Finished switches, 18 x 14 x 12 mm, are pushed sideways out of a machine 215 mm above its table and fall through a slot in the 15 mm table, 63 x 38 mm; this piece is one of the two equal side walls of the chute between. Taking the slot's centre and the table's top as datum, the switches arrive at 47 mm to the side, and the tool that pushes them follows to 41.5 mm and there sinks to 182 mm; the walls stand 32 mm apart, and folded sheets 32 mm wide close the chute along their edges. Loads are slight, and 24 pieces are needed a year.

Both walls can be the same flat blank, so I leave all bends to the sheets between them and laser-cut the sides from 1.5 mm DC01, which is thin enough for neat welds.

The lower part is 60 mm wide, leaving 1.5 mm to the slot at each end, and runs to 20 mm below the table's top, so pieces are guided right through the 15 mm plate.

At the top the wall widens toward the machine and ends at 46 mm, 1 mm short of where the switches arrive. This mouth reaches from 192 to 247 mm, and its top lies 20 mm above a switch. A slope from 182 to 192 mm leads back to the shaft; it ends at 40 mm, so a sheet along it stays 1.5 mm clear of the sinking tool.

The far upper corner is cut off by 12 mm at 45 degrees, so that the closing sheet can turn pieces downward.

The part in CadQuery (millimetres):

```python
"""Chute side."""

import cadquery as cq
from cadquery.selectors import NearestToPointSelector

SHEET = 1.5
CHUTE_W = 60
CHUTE_Z = (-20, 247)
CHUTE_BEVEL = 12
CHUTE_MOUTH = 46
CHUTE_LIP = (40, 192)
CHUTE_KNEE = CHUTE_LIP[1] - 10

half, (low, top) = CHUTE_W / 2, CHUTE_Z
result = (
    cq.Workplane("XZ")
    .polyline([
        (-half, low),
        (half, low),
        (half, CHUTE_KNEE),
        CHUTE_LIP,
        (CHUTE_MOUTH, CHUTE_LIP[1]),
        (CHUTE_MOUTH, top),
        (CHUTE_BEVEL - half, top),
        (-half, top - CHUTE_BEVEL),
    ])
    .close()
    .extrude(SHEET / 2, both=True)
    .edges(NearestToPointSelector((half, 0, CHUTE_KNEE))).fillet(2)
    .edges(NearestToPointSelector((CHUTE_MOUTH, 0, CHUTE_LIP[1]))).fillet(1)
    .edges(NearestToPointSelector((CHUTE_BEVEL - half, 0, top))).fillet(3)
    .edges(NearestToPointSelector((-half, 0, top - CHUTE_BEVEL))).fillet(3)
)
```
